In a benchtop analyzer a sampling probe slides out of a wash cell at the front, and this cover keeps fingers and splashes off the mechanism. Take the origin on the front face of the flat steel plate behind it, at the height of the parked probe's tip. Two 2.9 mm tapping screws come through that 1.5 mm plate at 14.5 mm either side, 96 mm up. The wash cell is 20 mm wide, reaches 30 mm forward, and its underside slopes from 8 mm below the origin at the front to 15 mm below at the back. Above it a moving carriage 14 mm wide comes 19 mm forward at a height of 25 mm, and less higher up. The cover may be 41 mm wide, reach 133 mm up and stay within 37 mm of the plate. The probe must leave freely below. We need 300 a year.

The cover is a light shell that people see and touch, so it is moulded in ABS with 2 mm walls. It is 38 mm wide. Its front follows what lies behind: the nose is 33 mm deep, which leaves 1 mm in front of the wash cell. Above the cell it steps back to 25.5 mm, then slopes to 10.5 mm at the top, because the carriage needs less room there. That leaves the operator's hand more space.

The floor has an opening 22 to 23 mm wide, about 1 mm or more clear of the cell on each side, through which cell and probe come out. Two hollow bosses reach back to the plate and take the tapping screws from behind, so no screw shows in front. Walls and bosses have draft towards the plate, so the tool opens in one straight line and needs no slides.

CAD program (build123d, mm):

```python
"""Sampler cover, drawn where it stands in the analyzer: x to the right, y to the back, z up from the bench.
The brief's origin, on the plate's front face at the height of the parked probe's tip, is at (178.5, 37.5, 234)."""

import math
from collections import namedtuple
from build123d import *

X, Y, Z = Vector(1, 0, 0), Vector(0, 1, 0), Vector(0, 0, 1)
UP = (Align.CENTER, Align.CENTER, Align.MIN)
CUT = Mode.SUBTRACT


def grid(us, vs):
    return [(u, v) for v in vs for u in us]


def row(first, pitch, count):
    return [first + k * pitch for k in range(count)]


def spokes(radius, angles):
    return [(radius * math.cos(math.radians(a)), radius * math.sin(math.radians(a))) for a in angles]


def ring(radius, count, first=0):
    return spokes(radius, row(first, 360 / count, count))


def corners(u0, v0, u1, v1):
    return [(u0, v0), (u1, v0), (u1, v1), (u0, v1)]


def centred(width, height, u=0, v=0):
    return corners(u - width / 2, v - height / 2, u + width / 2, v + height / 2)


def on_x(x, points):
    return [Vector(x, y, z) for y, z in points]


def on_y(y, points):
    return [Vector(x, y, z) for x, z in points]


def on_z(z, points):
    return [Vector(x, y, z) for x, y in points]


def moved(points, u, v):
    return [(a + u, b + v) for a, b in points]


WIDTH, DEPTH, HEIGHT = 316, 335, 520
T = 1.5  # sheet
LIP_HOLE = 11
RIM = 35.5  # back edge of the front mouldings
COVER_Y = RIM + 1
FRAME_Y = 39  # front of the chassis
BACK = DEPTH - 2 * T  # inside of the rear panel
FLOOR = 12
INSET = 4.5
DECK = 193  # top of the deck
SHELF = 385  # top of the display shelf
PARTITION = 153  # its left face
WET_WALL = 90  # front of the bulkhead
BAY_WALL = 199  # front of the wall behind the reagent pack
CEILING = HEIGHT - T - 2  # top of the bulkhead
LUG_Z = (131, 165)
MIDDLE = WIDTH / 2
BULKHEAD_FOOT = 60  # its screws stand clear of the motors
GRIP_AT = (294, 276)
GRIP_T = 2
GRIP_SCREWS = 98
PRINTER_X = 82
HOOD_Z = (188, 363)
FEET = grid((28, WIDTH - 28), (80, 295))
DRAFT = 0.6
SEAM_X = 154  # right edge of the bezel
BEZEL_POSTS = [(11, 450), (143, 450), (11, 204), (128, 204)]
SCREEN_AT = (77, 450)
HINGE = (WIDTH - 8, 24)  # both doors turn on this upright line
HINGE_T = 2
HINGE_HOLES = [(-30, 27), (-12, 27)]
HINGE_LEVELS = (FLOOR - HINGE_T, DECK, CEILING)
BRACE_SCREW = 23
BRACE_PAIR = (-6, 6)
BRACE_Y, BRACE_Z = HINGE[1] + HINGE_HOLES[0][1], (DECK + HINGE_T, CEILING - T)
STAY_PIVOT = (200, 28.5)
STAY_POST = (192, 48)
STAY_Z = 9.75
TOP_PIVOT = (270, 28)
TOP_POST = (220, 51)
TOP_STAY_Z = 510
M3_WIDE_WASHER = (9, 3.2, 0.8)
TOP_PIVOT_LONG = 4
STAY_POST_LONG = 4
STAY_PIVOT_LONG = 8
M3_WASHER = (7, 3.2, 0.5)
PROBE_X, PROBE_LEAN, STROKE = 178.5, 20, 85
SAMPLER = Location((PROBE_X, 17, 234), (-PROBE_LEAN, 0, 0))
SCREW_Y = 27
BLOCK_HALF = 22
BLOCK_T = 8
FOOT_Z = 14
HEAD_Z = 137
STOP_T, CARRIAGE_T = 2, 20
CARRIAGE_Z = FOOT_Z + BLOCK_T + STOP_T + STROKE
CELL_HALF = 10
CELL_LOW = -11
CELL_CLAMP, CELL_SCREWS = CELL_LOW - M3_WASHER[2], grid((-6.5, 6.5), [8])
PLATE_T = 2
TAB_Y = 55
HOME_Z = 126
SHROUD_HALF, SHROUD_WALL = 19, 2
SHROUD_SIDE = [(4.5, 226), (4.5, 255), (12, 262), (27, 365.5)]  # y and z along its front
LINER_Y = FRAME_Y - T
GUIDE_Y = 9
GUIDE_SINK = 3
PUMP_AT, VALVE_AT, SENSORS_AT = (234, 332), (238, 236), (262, 441)
PINCH_AT = [(276, 300), (300, 300)]
DETECTOR_AT = [(180, 432), (282, 348), (284, 232)]  # sample, cell outlet, reagent
PUMP, VALVE, SENSORS = (Location((x, WET_WALL, z), (90, 0, 0)) for x, z in (PUMP_AT, VALVE_AT, SENSORS_AT))
Motor = namedtuple("Motor", "side long pitch pilot pilot_high shaft shaft_long flat front rear")
NEMA17 = Motor(42.3, 34, 31, 22, 2, 5, 24, 4.5, 8, 9)
NEMA23 = Motor(56.4, 41, 47.14, 38.1, 1.6, 6.35, 21, 5.85, 5, 14)
NUT_FLANGE = (22, 3.5)
NUT_CIRCLE = 16
ROTOR_Z = (4, 11, 15, 29)  # hub, disc, core and their end
DISC_T = 3
BRACKET_Y = -38
HOUSING_LONG = 30
STATOR_SCREWS, HOUSING_SCREWS = spokes(20.5, (112.5, 202.5, 337.5)), spokes(20, (45, 135, 270))
STATOR_T = 12
MODULE = 0.8
GEAR_TEETH = 72
PINION_TEETH = 18
GEAR_CENTRES = MODULE * (GEAR_TEETH + PINION_TEETH) / 2
FLAG_R = 20
PILLAR_LONG, PILLARS = 30, grid((-26, 58), (-26, 26))
MOTOR_PLATE_Z = -T - PILLAR_LONG - T
HEATER_BLOCK, HEATER_T, SPACER_LONG = (84, 128), 14, 8
BLOCK_FACE = SPACER_LONG + HEATER_T
ELECTRODE_BLOCK_T = 24
MODULE_FACE = BLOCK_FACE + ELECTRODE_BLOCK_T
CUTOUT_Y = 8
BOARD_T = 1.6
ANALOG_POST = 25
ANALOG_GAP = 5
ANALOG_HOLES = grid((-39, 39), (-52, 52))
SHIELD_Z = -ANALOG_POST - BOARD_T - ANALOG_GAP - T
PINCH_SCREWS = 27
DETECTOR_SCREW = -8
PACK_SHELF_X = 30
CONNECTOR, CONNECTOR_Z = (156, 12.5, 24), 120
FLOAT_SPACER = 2
FLOAT_GUIDES = grid((-68, 68), (-28, 28))
GUARD_T = 28
GUARD_SINK = 14
CONNECTOR_GRIP = CONNECTOR[1] + GUARD_T - GUARD_SINK
SUPPLY_AT = (125, 266.5)
SUPPLY_HOLES = grid((-58.5, 58.5), (-38.5, 38.5))
INLET_AT = (262, 70)
INLET_SCREWS = 40
FAN_AT = (85, 282)
FAN_T = 25
FAN_PITCH = 71.5
CAGE_Y, CAGE_Z = (222, 312), (208, 344)
BOARD_POST = 8
BACKPLANE_HOLES = grid((-37, 37), (-56, 56))
CAGE_MIDDLE = (sum(CAGE_Y) / 2, sum(CAGE_Z) / 2)
BACKPLANE_PLACE = Plane((PARTITION - BOARD_POST, *CAGE_MIDDLE), x_dir=-Y, z_dir=-X).location
CARD = (110, 127)
SOCKET = (60, 9, 12)
CARD_X = PARTITION - BOARD_POST - BOARD_T - SOCKET[2] - 0.5 - CARD[0] / 2
CAGE_X = CARD_X - CARD[0] / 2 - 0.2
CRT_EARS = grid((-66, 66), (-45, 45))
DEFLECTION_AT = (77, 150)
DEFLECTION_HOLES = grid((-51, 51), (-37, 37))
CRADLE_Z = 458
CRADLE_FRONT = 203
PRINTER_Z = 487
DOOR_SWITCH_AT = (188, 492)
PACK_SWITCH_AT = (60, 120)
LOWER_SWITCH_AT = (46, 183)
Screws = namedtuple("Screws", "size points way frame", defaults=[Location()])
PAN3, PAN4 = "ISO7045 M3x6", "ISO7045 M4x8"
FLANGE17, FLANGE23 = (centred(m.pitch, m.pitch) for m in (NEMA17, NEMA23))
HINGE_SCREWS = moved(HINGE_HOLES, *HINGE)
RACE_STUDS = FLANGE23[:1:-1]  # the pump motor's upper screws, left and right
GRIP_HOLES = moved(grid([0], (-GRIP_SCREWS / 2, GRIP_SCREWS / 2)), *GRIP_AT)
SCREWS = {
    "feet": Screws(PAN4, on_z(FLOOR - 3.4, FEET), Z),
    "supply": Screws("ISO7045 M3x5", on_z(FLOOR, moved(SUPPLY_HOLES, *SUPPLY_AT)), Z),
    "bay wall foot": Screws(PAN3, on_z(FLOOR, grid((70, WIDTH - 70), [BAY_WALL + LIP_HOLE])), Z),
    "bay wall top": Screws(PAN3, on_z(DECK, grid((70, WIDTH - 70), [BAY_WALL + T - LIP_HOLE])), -Z),
    "connector": Screws("ISO4762 M3x30", on_y(BAY_WALL - T - CONNECTOR_GRIP, grid((MIDDLE - 71, MIDDLE + 71), [CONNECTOR_Z])), Y),
    "float": Screws(PAN3, on_y(BAY_WALL - FLOAT_SPACER - M3_WIDE_WASHER[2], moved(FLOAT_GUIDES, MIDDLE, CONNECTOR_Z)), Y),
    "pack switch": Screws(PAN3, on_y(BAY_WALL - 2, [PACK_SWITCH_AT]), Y),
    "pack shelf": Screws(PAN3, on_z(DECK, grid((PACK_SHELF_X + LIP_HOLE, WIDTH - PACK_SHELF_X - LIP_HOLE), (74, 166))), -Z),
    "deck": Screws(PAN3, on_z(DECK, grid((INSET + LIP_HOLE, WIDTH - INSET - LIP_HOLE), (74, 190, 310))), -Z),
    "partition": Screws(PAN3, on_z(DECK + T, grid([PARTITION + LIP_HOLE], (150, 300))), -Z),
    "cage": Screws(PAN3, on_x(PARTITION + T, moved(grid((-30, 30), (-40, 40)), *CAGE_MIDDLE)), -X),
    "backplane": Screws(PAN3, on_z(BOARD_T, BACKPLANE_HOLES), -Z, BACKPLANE_PLACE),
    "retainer": Screws(PAN3, on_x(CAGE_X - T, grid((246, 300), [CAGE_Z[1] - T + LIP_HOLE])), X),
    "sampler": Screws(PAN3, on_x(-BLOCK_HALF, [(64, 28), (46, 75), (64, 150)]), -X, SAMPLER),
    "foot block": Screws("ISO4762 M3x8", on_x(-BLOCK_HALF - PLATE_T, grid((35, 47), [FOOT_Z + BLOCK_T / 2])), X, SAMPLER),
    "head block": Screws("ISO4762 M3x8", on_x(-BLOCK_HALF - PLATE_T, grid((SCREW_Y - 7.5, SCREW_Y + 7.5), [HEAD_Z + BLOCK_T / 2])), X, SAMPLER),
    "probe motor": Screws("ISO4762 M3x12", on_z(HEAD_Z, moved(FLANGE17, 0, SCREW_Y)), Z, SAMPLER),
    "lead nut": Screws("ISO4762 M3x10", on_z(CARRIAGE_Z + CARRIAGE_T + NUT_FLANGE[1], moved(ring(NUT_CIRCLE / 2, 4, 45), 0, SCREW_Y)), -Z, SAMPLER),
    "wash cell": Screws("ISO4762 M3x30", on_z(CELL_CLAMP, CELL_SCREWS), Z, SAMPLER),
    "probe home": Screws(PAN3, on_y(TAB_Y - 2, grid((-9.5, 9.5), [HOME_Z])), Y, SAMPLER),
    "pump motor": Screws("ISO4762 M4x10", on_z(-T - NEMA23.front, FLANGE23[:2]), Z, PUMP),
    "race studs": Screws("ISO7045 M4x40", on_z(-T - NEMA23.front, RACE_STUDS), Z, PUMP),
    "pump disc": Screws(PAN4, on_z(ROTOR_Z[3] + DISC_T, [(0, 0)]), -Z, PUMP),
    "tube bracket": Screws(PAN3, on_z(T, grid((-10, 10), [BRACKET_Y - 13])), -Z, PUMP),
    "valve housing": Screws("ISO4762 M3x8", on_z(-T, HOUSING_SCREWS), Z, VALVE),
    "stator": Screws("ISO4762 M3x20", on_z(HOUSING_LONG + STATOR_T + M3_WIDE_WASHER[2], STATOR_SCREWS), -Z, VALVE),  # 0.25 N m: 8 MPa on the acrylic, under wide washers
    "pillars": Screws(PAN3, on_z(0, PILLARS), -Z, VALVE),
    "motor plate": Screws(PAN3, on_z(MOTOR_PLATE_Z, PILLARS), Z, VALVE),
    "valve motor": Screws("ISO7045 M3x5", on_z(MOTOR_PLATE_Z + T, moved(FLANGE17, GEAR_CENTRES, 0)), -Z, VALVE),
    "valve home": Screws(PAN3, on_z(MOTOR_PLATE_Z + T + 2, grid((-FLAG_R - 9.5, -FLAG_R + 9.5), [0])), -Z, VALVE),
    "pinch valves": Screws(PAN3, on_y(WET_WALL - 2, [(x, z + s * PINCH_SCREWS / 2) for x, z in PINCH_AT for s in (-1, 1)]), Y),
    "detectors": Screws(PAN3, on_y(WET_WALL - 2, moved(DETECTOR_AT, DETECTOR_SCREW, 0)), Y),
    "heater block": Screws("ISO4762 M3x16", on_z(-T, grid((-35, 35), (-20, 20))), Z, SENSORS),
    "electrode block": Screws("ISO4762 M3x30", on_z(MODULE_FACE, grid((-35, 35), (-54, 0, 54))), -Z, SENSORS),
    "cut-out": Screws(PAN3, on_x(-HEATER_BLOCK[0] / 2 - 1.2, [(CUTOUT_Y, SPACER_LONG + 6)]), X, SENSORS),
    "shield": Screws("ISO4762 M3x12", on_z(SHIELD_Z, ANALOG_HOLES), Z, SENSORS),
    "bulkhead foot": Screws(PAN3, on_z(DECK + T, grid((220, 244), [WET_WALL + BULKHEAD_FOOT - 8])), -Z),
    "bulkhead side": Screws(PAN3, on_x(PARTITION, grid([WET_WALL + LIP_HOLE], (440, 495))), X),
    "shelf side": Screws(PAN3, on_x(PARTITION + T, grid((160, 280), [SHELF - LIP_HOLE])), -X),
    "deflection": Screws(PAN3, on_z(SHELF - T + BOARD_POST + BOARD_T, moved(DEFLECTION_HOLES, *DEFLECTION_AT)), -Z),
    "tube ears": Screws(PAN3, on_y(FRAME_Y + 2 * T, moved(CRT_EARS, *SCREEN_AT)), -Y),
    "front foot": Screws(PAN3, on_z(DECK + T, grid((60, 110), [FRAME_Y + LIP_HOLE])), -Z),
    "front side": Screws(PAN3, on_y(FRAME_Y, [(PARTITION + T - LIP_HOLE, 235), (PARTITION + T - LIP_HOLE, 350), (PARTITION + LIP_HOLE, 470)]), Y),
    "front shelf": Screws(PAN3, on_y(FRAME_Y, grid((40, 115), [SHELF - LIP_HOLE])), Y),
    "door switch": Screws(PAN3, on_y(FRAME_Y - 2, [DOOR_SWITCH_AT]), Y),
    "lower door switch": Screws(PAN3, on_y(FRAME_Y - 2, [LOWER_SWITCH_AT]), Y),
    "bezel": Screws(PAN3, on_y(FRAME_Y + T, BEZEL_POSTS), -Y),
    "printer": Screws("ISO7045 M3x5", on_y(CRADLE_FRONT, grid((PRINTER_X - 24, PRINTER_X + 24), [PRINTER_Z + 8])), Y),
    "cradle": Screws(PAN3, on_y(BACK + T, grid((PRINTER_X - 20, PRINTER_X + 20), [CRADLE_Z + T - LIP_HOLE])), -Y),
    "fan": Screws("ISO7045 M4x30", on_y(BACK + T + FAN_T, centred(FAN_PITCH, FAN_PITCH, *FAN_AT)), -Y),
    "inlet": Screws("ISO10642 M3x8", on_y(BACK + T + 3, moved(grid((-INLET_SCREWS / 2, INLET_SCREWS / 2), [0]), *INLET_AT)), -Y),
    "rear foot": Screws(PAN3, on_y(BACK + T, grid((60, MIDDLE, WIDTH - 60), [FLOOR + LIP_HOLE])), -Y),
    "rear deck": Screws(PAN3, on_y(BACK + T, grid((200, 276), [HOOD_Z[0] - LIP_HOLE])), -Y),
    "rear partition": Screws(PAN3, on_y(BACK + T, grid([PARTITION + LIP_HOLE], (230, 360, 485))), -Y),
    "hood foot": Screws("ISO4762 M3x8", on_y(DEPTH, grid((45, 120), [HOOD_Z[0] - LIP_HOLE])), -Y),
    "hood top": Screws("ISO4762 M3x8", on_y(DEPTH, grid((45, 120), [HOOD_Z[1] + LIP_HOLE])), -Y),
    "shroud": Screws("TAPPING 2.9x9.5", on_y(FRAME_Y, grid((PROBE_X - 14.5, PROBE_X + 14.5), [330])), -Y),
    "cup guide": Screws("ISO4762 M3x30", on_y(GUIDE_Y + GUIDE_SINK, grid((PROBE_X - 14.5, PROBE_X + 14.5), [DECK - LIP_HOLE])), Y),
    "liner": Screws("DIN464 M3x6", on_y(LINER_Y, [(188, 434)]), Y),
    "low hinge": Screws(PAN3, on_z(HINGE_LEVELS[0], HINGE_SCREWS), Z),
    "middle hinge": Screws("ISO7045 M3x8", on_z(DECK + HINGE_T + T, HINGE_SCREWS), -Z),
    "top hinge": Screws("ISO7045 M3x8", on_z(CEILING + HINGE_T, HINGE_SCREWS), -Z),
    "stay pivot": Screws(PAN3, on_z(STAY_Z + STAY_PIVOT_LONG + M3_WASHER[2], [STAY_PIVOT]), -Z),
    "stay post": Screws("ISO7045 M3x4", on_z(FLOOR + T - STAY_POST_LONG - M3_WASHER[2], [STAY_POST]), Z),
    "top stay pivot": Screws("ISO7045 M3x8", on_z(TOP_STAY_Z + HINGE_T + TOP_PIVOT_LONG + M3_WIDE_WASHER[2], [TOP_PIVOT]), -Z),
    "top stay post": Screws("ISO7045 M3x8", on_z(TOP_STAY_Z - M3_WIDE_WASHER[2], [TOP_POST]), Z),
    "panel rear": Screws(PAN4, on_y(DEPTH, grid([WIDTH - LIP_HOLE], (150, 320, 480))), -Y),
    "panel side": Screws(PAN4, on_x(WIDTH, grid([BRACE_Y + y for y in BRACE_PAIR], (BRACE_Z[0] + BRACE_SCREW, BRACE_Z[1] - BRACE_SCREW))), -X),
    "cover rear": Screws(PAN4, on_y(DEPTH, grid([LIP_HOLE], (150, 320, 480)) + grid((60, WIDTH - 60), [HEIGHT - LIP_HOLE])), -Y),
    "cover front": Screws(PAN4, on_y(COVER_Y, [(INSET + LIP_HOLE, sum(LUG_Z) / 2)]), Y),
    "cover top": Screws(PAN4, on_z(HEIGHT, [(180, FRAME_Y + LIP_HOLE)]), -Z),
    "grip": Screws(PAN3, on_x(-GRIP_T, GRIP_HOLES), X),
    "right grip": Screws(PAN3, on_x(WIDTH + GRIP_T, GRIP_HOLES), -X),
}


def heads(name, frame=Location(), under=0):
    """Points of a set of screws, so far under their heads, and their way, in a piece that stands at frame."""
    screws = SCREWS[name]
    shift = frame.inverse() * screws.frame
    way = (shift * Location(screws.way)).position - shift.position
    return [(shift * Location(p)).position + way * under for p in screws.points], way


def at_x(x):
    return Plane.YZ.offset(x)


def at_y(y):
    return Plane.XZ.offset(-y)


def pad(plane, outlines, depth, taper=0, r=0, mode=Mode.ADD):
    """One outline or several, with corners of radius r, extruded from the plane; a taper narrows it on its way."""
    with BuildSketch(plane) as sketch:
        for outline in outlines if isinstance(outlines[0], list) else [outlines]:
            Polygon(*outline, align=None)
        if r:
            fillet(sketch.vertices(), r)
    faces = sketch.sketch.faces()
    extrude(faces if depth > 0 else [-f for f in faces], amount=abs(depth), taper=taper, mode=mode)


def rounds(points, way, d, long, end=None, mode=Mode.ADD):
    """Cylinders, or cones that end at another diameter, from the points along the way."""
    with Locations(*[Plane(p, z_dir=way).location for p in points]):
        if end is None:
            Cylinder(d / 2, long, align=UP, mode=mode)
        else:
            Cone(d / 2, end / 2, long, align=UP, mode=mode)


def drafted(size, deep, angle=DRAFT):
    return size - 2 * deep * math.tan(math.radians(angle))


def bosses(points, way, high, d, pilot):
    """Moulded screw bosses, from their tips down to the wall."""
    rounds(points, way, d, high + 1, drafted(d, -high - 1))
    rounds(points, way, pilot, high, drafted(pilot, high), CUT)


def inset(outline, by):
    """A counter-clockwise outline with square corners, moved inward."""
    sign = lambda v: (v > 0) - (v < 0)
    around = zip(outline[-1:] + outline[:-1], outline, outline[1:] + outline[:1])
    return [(b[0] - by * sign(c[1] - a[1]), b[1] + by * sign(c[0] - a[0])) for a, b, c in around]


def shroud_body(wall):
    low, top = SHROUD_SIDE[0][1], SHROUD_SIDE[-1][1]
    with BuildPart() as body:
        pad(at_y(LINER_Y), inset(corners(PROBE_X - SHROUD_HALF, low, PROBE_X + SHROUD_HALF, top), wall), LINER_Y, DRAFT, 3 - wall)
        front = [(y + wall, z - wall / 3) for y, z in SHROUD_SIDE]
        pad(at_x(SEAM_X), [(-1, low - 1), (front[0][0], low - 1), *front[1:], (front[-1][0], top + 1), (-1, top + 1)], 50, mode=CUT)
    return body.part


low = SHROUD_SIDE[0][1]
with BuildPart() as cover:
    add(shroud_body(0))
    add(shroud_body(SHROUD_WALL), mode=CUT)
    pad(at_y(LINER_Y), corners(PROBE_X - CELL_HALF - 1.5, low - 2, PROBE_X + CELL_HALF + 1.5, low + 5), LINER_Y - 7, 1, mode=CUT)  # the probe comes out here
    bosses(*heads("shroud", under=T), 13.5, 5.6, 2.3)

result = cover.part
```
